The upper nose of a white robot base needs its outer skin. Coordinates: x from the centre plane, y forward of the wheel axis, z from the ground.

Below it runs a scanner's viewing slot, whose upper edge is z = 204. Above, the figure's hem sits at 362. Side panels meet it at x = ±230. Behind the skin stands a depth camera, upright, 25 wide and 90 tall, centred on z = 285 with its front at y = 259; its lenses lie up to 33 from its middle and see 87 degrees in height. Two sensors look down at the ground through the skin at x = ±110, z = 311, each wanting about 24 x 20 mm clear. A bracket behind, between z = 337 and 355, will be shaped to your inner face; so will its pocket round the camera, which reaches down to z = 235, and its pads at the two ground sensors, which reach down to z = 300.

Stay behind y = 300. It lives in sun, rain and the odd knock. Make it look soft, not boxy. We build 60 a year.

One shallow bow, 460 wide and 157 high, gives the soft look and also forms well. I vacuum-form it in 3 mm ASA: it stands the weather, and for 60 a year a plug is far cheaper than a mould.

The middle stands at y = 270 at the slot and leans back to about 256 at the top. Rounded creases lead into cheeks that run back to the side panels, so nothing is undercut. The top edge ends at z = 361, 1 mm under the figure's hem.

At the camera's middle the inner face is at about y = 262, 3 mm clear of its front. The opening is 27 x 92, 1 mm more than the camera all round. At the lower lens the view has spread about 9 mm by the time it leaves the skin: 33 + 9 = 42 mm from the middle, inside the opening's 46. The ground sensors get two windows of 24 x 20. All openings have 5 mm corners and are routed after forming, with the cover lying on its face.

The model, in CadQuery:

```python
"""Front cover."""

import math
import cadquery as cq

SIDES = (1, -1)  # right, left
RIM_Z = 362
END_X = 230
PLAN_X = 236
WALL = 3
COVER_TOP = RIM_Z - 1
NOSE = dict(crease=210, radius=24, sag=1, rows=((20, 260, 255, 196), (170, 270, 264, 228), (377, 254, 231, 180)))
SLOT_Z1 = 204
WINDOW_W = 24
WINDOW_H = 20
WINDOW_R = 5
FRONT_DROP_X = 110
FRONT_DROP_Z = 312
CAMERA_Z = 285
CAMERA_SIZE = (25, 90, 25)


def row_at(end, z):
    """The row of a white end at any height, on the parabola through its three rows."""
    rows = end["rows"]
    weights = [math.prod((z - b[0]) / (a[0] - b[0]) for b in rows if b is not a) for a in rows]
    return [sum(w * r[i] for w, r in zip(weights, rows)) for i in (1, 2, 3)]


def plan_wire(end, z, inset=0.0):
    """Plan of a white end: a shallow arc across, a rounded crease, and a cheek to each flank."""
    tip, crease, flank = row_at(end, z)
    cx = end["crease"]
    wire = (
        cq.Workplane("XY", origin=(0, 0, z))
        .moveTo(-PLAN_X, 0)
        .lineTo(-PLAN_X, flank)
        .sagittaArc((-cx, crease), end["sag"])
        .threePointArc((0, tip), (cx, crease))
        .sagittaArc((PLAN_X, flank), end["sag"])
        .lineTo(PLAN_X, 0)
        .close()
        .val()
    )
    wire = wire.fillet2D(end["radius"], [v for v in wire.Vertices() if abs(abs(v.X) - cx) < 0.01])
    return wire.offset2D(-inset)[0] if inset else wire


def hull(end, inset=0.0):
    """The solid of a white end, inset from its skin."""
    z0, z1 = end["rows"][0][0], end["rows"][-1][0]
    wires = [plan_wire(end, z0 + (z1 - z0) * k / 4, inset) for k in range(5)]
    return cq.Workplane(obj=cq.Solid.makeLoft(wires))


# for the depth camera and the front drop sensors
camera_opening = (
    cq.Workplane("XZ", origin=(0, 240, 0))
    .center(0, CAMERA_Z)
    .rect(CAMERA_SIZE[0] + 2, CAMERA_SIZE[1] + 2)
    .extrude(-40)
    .edges("|Y")
    .fillet(WINDOW_R)
)
drop_openings = (
    cq.Workplane("XZ", origin=(0, 240, 0))
    .pushPoints([(s * FRONT_DROP_X, FRONT_DROP_Z - 1) for s in SIDES])
    .rect(WINDOW_W, WINDOW_H)
    .extrude(-40)
    .edges("|Y")
    .fillet(WINDOW_R)
)

cover = (
    cq.Workplane("XY", origin=(0, 100, SLOT_Z1))
    .box(2 * END_X, 240, COVER_TOP - SLOT_Z1, centered=(True, False, False))
    .intersect(hull(NOSE))
    .cut(hull(NOSE, WALL))
    .cut(camera_opening)
    .cut(drop_openings)
)

result = cover
```
